Close the back of a robot's elbow joint, over its drive board; one per arm, 2,000 a year. It gets bumped and wiped, must keep splash out, and the depot opens it with a hex key.

Zero is where the housing's slanted rim crosses the joint's axis. The rim is tilted 24° and stands highest at 0°, on the side of the housing's port. The barrel at zero is about 91 mm across and should taper on smoothly to 86 mm at 37 mm. A foam seal on the rim wants a gap of 1.35 mm. Three threaded M3 posts end at 25.6 mm, 24 mm from the axis, at 60°, 180° and 300°. The board's highest leads reach 29.8 mm. A separate cover will hide the screws: slightly square, 62 mm mean diameter and 4.2 mm deep, level with the end face, and it has to be prised out with a screwdriver.

ABS, injection moulded, takes knocks and gives the visible surface without painting. The outer walls are 2.2 mm. The barrel narrows all the way from rim to end, so the cap releases from its mould without slides.

The load path is the three posts. A well runs down to each, with 2 mm of plastic under the screw's head, and its foot lands on the post. That fixes the cap's height and with it the seal's 1.35 mm gap, as long as the ABS under the head holds. Tighten to 0.2 N m: with a nut factor of 0.2 that pulls with about 330 N, or 24 MPa on the head's 14 mm² of seat, and ABS yields near 40 MPa. At 1 N m, which a hex key easily gives, it would be about 120 MPa, and the seat would crush.

The end face is sunk 4.2 mm for the cover. Underneath, the wall follows the recess down to 30.8 mm, which still clears the leads by 1 mm; a recess 1 mm deeper would touch them. A pocket 7 mm across at the recess's edge takes the screwdriver. A fine groove, 2 mm inside the rim of the end face, runs round the crown.

The model, in CadQuery:

```python
"""Elbow cap. Z counts from the housing's output face, so the brief's zero lies at z = 100; 0° is +X."""

import math
import cadquery as cq

M3_CLEAR = 3.4
RIM_SLANT = 24
FRONT_BEARING_Z, BEARING_WIDTH = 24.5, 7
END_TURNS = 4
WAVE_WASHER = 1
BRAKE_LENGTH = 14
RING_WEB, RING_THICK = 2.5, 1.8  # of the motor's encoder ring, and of the output's
SHAFT_NUT = 2.5
READER_THICK = 1.6
READER_GAP = 0.6
ENCODER_PLATE_THICK = 5
SPACER_LENGTH = 6
BOARD_THICK = 1.6
BOARD_HOLE_R = 24
BOARD_ANGLES = [60, 180, 300]
CAP_WALL = 2.2
CAP_BEVEL, CAP_BEVEL_WIDTH = 2.5, 9
CAP_LINE, CAP_LINE_DEPTH = 2, 0.6  # a fine groove, so far inside the rim
GASKET_GAP = 1.35
DISC_DEPTH = 4.2
DISC_WALL = 1.6
DISC_SQUARE = 0.04
DISC_SLOPE = 6
WELL_D = 7.4
DRAFT = 1.5
SCREW_SEAT = 2  # plastic under a screw's head
PRY_D, PRY_SLOT = 7, 1.6  # a pocket under the disc's rim takes a screwdriver

# Z runs from the housing's output face to the cap, X toward the port.
belly_d, belly_z, top_d, length, rim_z, disc_d = 93, 66, 86, 137, 100, 62
rotor_seat, post = 20, 18
stack_z = FRONT_BEARING_Z + BEARING_WIDTH + 1 + END_TURNS
rear_bearing_z = stack_z + rotor_seat + END_TURNS + 1
brake_z = rear_bearing_z + BEARING_WIDTH + WAVE_WASHER + 1.5
ring_z = brake_z + BRAKE_LENGTH + 0.5
shaft_end_z = ring_z + RING_WEB + SHAFT_NUT
output_ring_z = shaft_end_z + 0.5
ring_top_z = output_ring_z + RING_THICK
encoder_plate_z = ring_top_z + READER_GAP + READER_THICK
deck_z = encoder_plate_z + ENCODER_PLATE_THICK
board_z = deck_z + SPACER_LENGTH
post_z = board_z + BOARD_THICK
cap_seat_z = post_z + post

CORNERS = [45, 135, 225, 315]


def sin(degrees):
    return math.sin(math.radians(degrees))


def cos(degrees):
    return math.cos(math.radians(degrees))


def tan(degrees):
    return math.tan(math.radians(degrees))


def polar(r, angle, z=0):
    return cq.Vector(r * cos(angle), r * sin(angle), z)


def bowed_square(d, squareness, z):
    """A circle drawn out toward four corners."""
    return cq.Wire.assembleEdges([
        cq.Edge.makeSpline(
            [polar(d / 2 * (1 - squareness * cos(4 * a)), a, z) for a in range(c, c + 91, 15)],
            tangents=[polar(1, c + 90), polar(1, c + 180)],
        )
        for c in CORNERS
    ])


def barrel_r(z):
    return (belly_d - (belly_d - top_d) * ((z - belly_z) / (length - belly_z)) ** 2) / 2


def barrel_line(z0, z1, inset=0):
    return [(barrel_r(z0 + (z1 - z0) * k / 8) - inset, z0 + (z1 - z0) * k / 8) for k in range(9)]


def crowned_barrel(z0):
    """A barrel whose end has a fine groove inside its rim, and from there swells to a flat."""
    edge = length - CAP_BEVEL
    line = barrel_line(z0, edge - 1)
    r = line[-1][0]
    return (
        cq.Workplane("XZ")
        .moveTo(0, z0)
        .lineTo(*line[0])
        .spline(line[1:], includeCurrent=True)
        .lineTo(r - 0.8, edge)
        .lineTo(r - CAP_LINE + CAP_LINE_DEPTH, edge)
        .lineTo(r - CAP_LINE, edge - CAP_LINE_DEPTH)
        .spline([(r - CAP_BEVEL_WIDTH / 2, length - 0.9), (r - CAP_BEVEL_WIDTH + 1, length)], includeCurrent=True)
        .lineTo(0, length)
        .close()
        .revolve(360, (0, 0, 0), (0, 1, 0))
    )


def dish(d, top, grown=0):
    """The seat of a cap disc, whose rim lies at top."""
    steps = [(d + 0.2, 1), (d, -DISC_WALL), (d - 2 * DISC_SLOPE, -DISC_DEPTH)]
    return cq.Solid.makeLoft(
        [bowed_square(size + 2 * grown, DISC_SQUARE, top + z - grown * (0.4, 0.4, 1)[k]) for k, (size, z) in enumerate(steps)],
        True,
    )


def cone_at(places, d, z0, z1):
    """Drafted pins or bosses, d across at z0 and growing toward z1."""
    grown = (z1 - z0) * tan(DRAFT)
    cone = cq.Solid.makeCone(d / 2, d / 2 + grown, z1 - z0).rotate((0, 0, 0), (0, 0, 1), 50)
    return cq.Workplane("XY", origin=(0, 0, z0)).pushPoints(places).eachpoint(lambda loc: cone.moved(loc))


POSTS = [(BOARD_HOLE_R * cos(a), BOARD_HOLE_R * sin(a)) for a in BOARD_ANGLES]
PRY_PLACE = [(disc_d / 2 * (1 - DISC_SQUARE) + PRY_SLOT - PRY_D / 2, 0)]


def cap_form():
    """A cap's outside, with the seat of its disc or board and the wells of its screws."""
    seat = cap_seat_z + SCREW_SEAT
    rim_plane = cq.Plane(origin=(0, 0, rim_z), xDir=(cos(RIM_SLANT), 0, sin(RIM_SLANT)), normal=(-sin(RIM_SLANT), 0, cos(RIM_SLANT)))
    above_rim = cq.Workplane(rim_plane).workplane(offset=GASKET_GAP).rect(300, 300).extrude(100)
    return (
        crowned_barrel(belly_z)
        .cut(dish(disc_d, length))
        .cut(cone_at(POSTS, WELL_D, seat, length + 1))
        .cut(cone_at(PRY_PLACE, PRY_D, length - DISC_DEPTH + 0.4, length + 1))
        .cut(cone_at(POSTS, M3_CLEAR, cap_seat_z, length + 1))
        .intersect(above_rim)
    )


def cap_room():
    line = barrel_line(belly_z, length - CAP_WALL - CAP_BEVEL, CAP_WALL)
    return (
        cq.Workplane("XZ")
        .moveTo(0, belly_z)
        .lineTo(*line[0])
        .spline(line[1:], includeCurrent=True)
        .lineTo(line[-1][0] - CAP_BEVEL_WIDTH + 3, length - CAP_WALL)
        .lineTo(0, length - CAP_WALL)
        .close()
        .revolve(360, (0, 0, 0), (0, 1, 0))
        .cut(dish(disc_d, length, CAP_WALL - 0.2))
        .cut(cone_at(POSTS, WELL_D + 3.2, cap_seat_z, length))
        .cut(cone_at(PRY_PLACE, PRY_D + 3.2, length - DISC_DEPTH - 1.4, length))
    )


result = cap_form().cut(cap_room())
```
